For the outside half of a door lock: the piece that carries the spindle, turns with the knob and winds its return spring.
- Datum: knob axis and outside door face; + is out of the door.
- Sleeve tabs: four, at 45 degrees, radii 10 to 11.2 mm, 22 degrees wide, shoulders at -3.8 mm, peened over.
- Spindle: 8 mm square tube, which this piece must hold for good.
- Posts: 6 mm in diameter, 21 mm either side of the axis. They end the turn at 65 degrees either way, at 13.5 N m.
- Spring: coil 27.2 mm outside. Its two 1.4 mm legs lie on top of the posts, 3 mm above the centre line, at +3.2 and -2.6 mm. Turning must lift one leg and leave the other. Torque 0.25 N m.
- A retaining ring, 33.6 mm across, starts at +4.3 mm.
- Bore 54 mm.
- 200,000 a year, sheltered from rain.

Torque, stop and spring drive all meet here, so I make one bent stamping from 2.5 mm S355 strip, zinc-plated.

Two lobes meet the posts at 65 degrees. Each takes 13,500 / (2 x 21) = 320 N, about 130 MPa in its 7 mm neck.

Two ears bend up beside the coil. They stand between 14.9 and 17.4 mm from the axis, outside the spring and inside the posts. At the corners they still pass the posts by 0.4 mm. They end at +4.1 mm, high enough for the upper leg and just under the retaining ring. At 5.7 mm wide, an ear's top edge lies 0.15 mm below the resting leg, so the spring takes hold almost at once. The inner bend radius is 2 mm.

The spindle is staked into the 8.2 mm square hole, and four slots take the sleeve's tabs.

CAD program (CadQuery, mm):

```python
"""Drive cap. Carries the spindle; its ears wind the return spring."""

from math import cos, radians, sin
import cadquery as cq

STRIP_T = 1.2
DRIVE_T = 2.5
DRIVE_BEND = 2
PLAY = 0.1
BORE_R = 10
CAP_Z = -3.8
TAB_ANGLE = 22
POST_R = 3
CAP_R, LOBE_R, EAR_X, EAR_W, EAR_Z = 15, 22.5, 17.4, 5.7, 4.1  # drive cap and plate
SPINDLE = 8
SPINDLE_R = 1.2
TURN = 65
BACKLASH = 2
SLEEVE_R = BORE_R + STRIP_T


def polar(r, angle, x=0, y=0):
    return x + r * cos(radians(angle)), y + r * sin(radians(angle))


TAB_Z, EAR_ROOT = CAP_Z - DRIVE_T, EAR_X - DRIVE_T - DRIVE_BEND
SQUARE_HOLE = (
    cq.Sketch()
    .rect(SPINDLE + 2 * PLAY, SPINDLE + 2 * PLAY)
    .vertices()
    .fillet(SPINDLE_R + PLAY)
)


def make_drive_plate(turn=TURN + BACKLASH):
    """Its lobes end the turn at the posts, and keep the knob from being fitted a quarter turn off."""
    slot = (
        cq.Workplane("XZ")
        .moveTo(BORE_R - PLAY, TAB_Z)
        .rect(DRIVE_T, DRIVE_T, centered=False)
        .revolve(TAB_ANGLE + 1, (0, 0, 0), (0, 1, 0))
        .rotate((0, 0, 0), (0, 0, 1), -(TAB_ANGLE + 1) / 2)
    )
    (x0, y0), (x1, y1) = [polar(r, turn, *polar(POST_R, turn + 90)) for r in (SLEEVE_R + 1, LOBE_R)]
    top = cq.Workplane("XY", origin=(0, 0, CAP_Z))
    lobe = (
        top.polyline([(x0, y0), (x1, y1), (-x1, y1), (-x0, y0)])
        .close()
        .extrude(-DRIVE_T)
        .edges("|Z and >Y")
        .fillet(DRIVE_T / 2)
    )
    plate = (
        top.circle(CAP_R)
        .extrude(-DRIVE_T)
        .intersect(top.rect(2 * EAR_ROOT, 2 * LOBE_R).extrude(-DRIVE_T, combine=False))
        .union(lobe)
        .union(lobe.rotate((0, 0, 0), (0, 0, 1), 180))
        .cut(top.placeSketch(SQUARE_HOLE).extrude(-DRIVE_T, combine=False))
    )
    for angle in (45, 135, 225, 315):
        plate = plate.cut(slot.rotate((0, 0, 0), (0, 0, 1), angle))
    return plate


ear = (
    cq.Workplane("XZ")
    .moveTo(SLEEVE_R, TAB_Z)
    .lineTo(EAR_ROOT, TAB_Z)
    .tangentArcPoint((EAR_X, TAB_Z + DRIVE_T + DRIVE_BEND), relative=False)
    .lineTo(EAR_X, EAR_Z)
    .lineTo(EAR_X - DRIVE_T, EAR_Z)
    .lineTo(EAR_X - DRIVE_T, CAP_Z + DRIVE_BEND)
    .tangentArcPoint((EAR_ROOT, CAP_Z), relative=False)
    .lineTo(SLEEVE_R, CAP_Z)
    .close()
    .extrude(EAR_W / 2, both=True)
)

result = (
    make_drive_plate(TURN)
    .union(ear)
    .union(ear.rotate((0, 0, 0), (0, 0, 1), 180))
)
```
